On a grab's timing link, the side plate stands some way off the lever it is pinned to. The gap lets the link wander sideways and bends the pin. Fill it.

- The gap is 7 mm wide, between the inner face of the link's side plate and the lever's face.
- The pin is 34.9 mm and is fixed in the link.
- The lever swings against the link by up to 60°. Its bush, 42 mm outside, is pressed in flush with its face.
- The side plate is 15 mm weldable steel with an eye of 34 mm radius, bored for the pin.
- The pin presses on each side of the link with up to 46 kN.
- There are two gaps in a grab, so 300 pieces a year.
- Grease and grit are both present.

A ring welded to the side plate fills the gap and takes part of the pin's load. It is laser cut from S355, 6 mm thick, which leaves 1 mm for the lever to swing freely.

Its 35 mm bore is finished together with the plate's. The pin then bears on 21 mm instead of 15 mm, and the pressure falls from 88 to 63 MPa at 46 kN.

The outside is 52 mm. That is 10 mm more than the lever's bush, so the ring overlaps the bush's end and keeps it from creeping out. It is also 16 mm less than the plate's eye, which leaves an 8 mm ledge for a fillet weld all round.

The bore has a small lead-in on one face for the pin.

The model, in CadQuery:

```python
"""Link boss."""

import cadquery as cq

LINK_BOSS_D = 52
LINK_BOSS_T = 6
PIN_BORE = 35


def bore(body, places, d, thickness):
    """A bored hole through a plate, with a lead-in at its upper face."""
    return (
        body.copyWorkplane(cq.Workplane("XY", origin=(0, 0, thickness)))
        .pushPoints(places)
        .cskHole(d, d + 1, 90)
    )


piece = cq.Workplane("XY").circle(LINK_BOSS_D / 2).extrude(LINK_BOSS_T)
piece = bore(piece, [(0, 0)], PIN_BORE, LINK_BOSS_T)

result = piece
```
